Near a robot's elbow a 46 mm supply hose and an open loop of motor cables pass each other on the outside of the link arm. When the arm swings, the hose must not get across onto the cables. Design the piece that keeps them apart.

It mounts on a milled pad, 73 mm along the arm and 39 across, with two M8 threads 44 mm apart along the arm. Take the point midway between them as datum; the pad's middle lies 3 mm from it, on the hose's side. At rest the hose's centre runs about 110 mm to one side and up to 50 mm above the pad; the cables loop on the other side, a little nearer the elbow. Allow 200 N from the hose, 50 mm up. Coolant mist; 400 a year.

A fence between the two is enough, so this is an angle from 3 mm S355 with a single bend.

The upright is 80 mm long and 76 high. At rest the hose's top lies at 50 + 23 = 73 mm, so it meets the wall over its full height. It can ride over once its centre has risen past the wall's flat face, which ends 1 mm below the top where the edge is rounded, by 75 - 50 = 25 mm. How far it lifts as the arm swings is still to be tried on the arm; if it lifts further, the wall must be higher. The wall's outer face stands 24 mm from the screws, on the hose's side, which leaves space for the M8 heads and a key beside the bend.

With 200 N at 50 mm, the bending stress at the foot is 200 × 50 / (80 × 3² / 6) = 83 MPa, far below yield. The foot is 42 mm deep and overhangs the pad by under 2 mm toward the hose and toward the cables. It has two 9 mm holes. The hose would chafe on square corners and sharp edges of the wall, and on sharp edges of wall or foot powder coating thins out and lets the mist in. So the wall's two upper corners and the foot's two have a radius of 10 mm, and the cut edges round wall and foot one of 1 mm, made on the flat blank before it is bent; then powder coating protects them.

CAD program (CadQuery, mm):

```python
"""Harness bracket. x runs along the arm, y toward the hose, z up from the pad; the datum between the screws lies at y = 2."""

import cadquery as cq

CLEAR = {3: 3.4, 4: 4.5, 5: 5.5, 6: 6.6, 8: 9, 10: 11, 12: 13.5, 16: 17.5, 24: 25}
LINK_BRACKET_X = 965
SHEET_T = 3

LINK_BRACKET_SCREWS = [(LINK_BRACKET_X + s * 22, 2) for s in (-1, 1)]


def folded(y0, y1, height, lo, hi, t=SHEET_T):
    """Feature: a sheet bent about a line along x, from lo to hi; the foot runs from y0 to y1, the wall rises at y1, t is also the inside radius."""
    return (
        cq.Workplane("YZ", origin=(lo, 0, 0))
        .moveTo(y0, 0)
        .lineTo(y1 - 2 * t, 0)
        .tangentArcPoint((y1, 2 * t), relative=False)
        .lineTo(y1, height)
        .lineTo(y1 - t, height)
        .lineTo(y1 - t, 2 * t)
        .tangentArcPoint((y1 - 2 * t, t), relative=False)
        .lineTo(y0, t)
        .close()
        .extrude(hi - lo)
    )


def make_harness_bracket():
    bracket = folded(-16, 26, 76, -40, 40)
    bracket = bracket.edges("(|Z and <Y) or (|Y and >Z)").fillet(10)  # the corners of wall and foot
    bracket = bracket.edges("|X and >Z").fillet(1)  # the cut edges: from the wall's top the rounding runs on round the whole outline
    return (
        bracket.copyWorkplane(cq.Workplane("XY", origin=(0, 0, SHEET_T)))
        .pushPoints([(x - LINK_BRACKET_X, y) for x, y in LINK_BRACKET_SCREWS])
        .hole(CLEAR[8])
    )


result = make_harness_bracket()
```
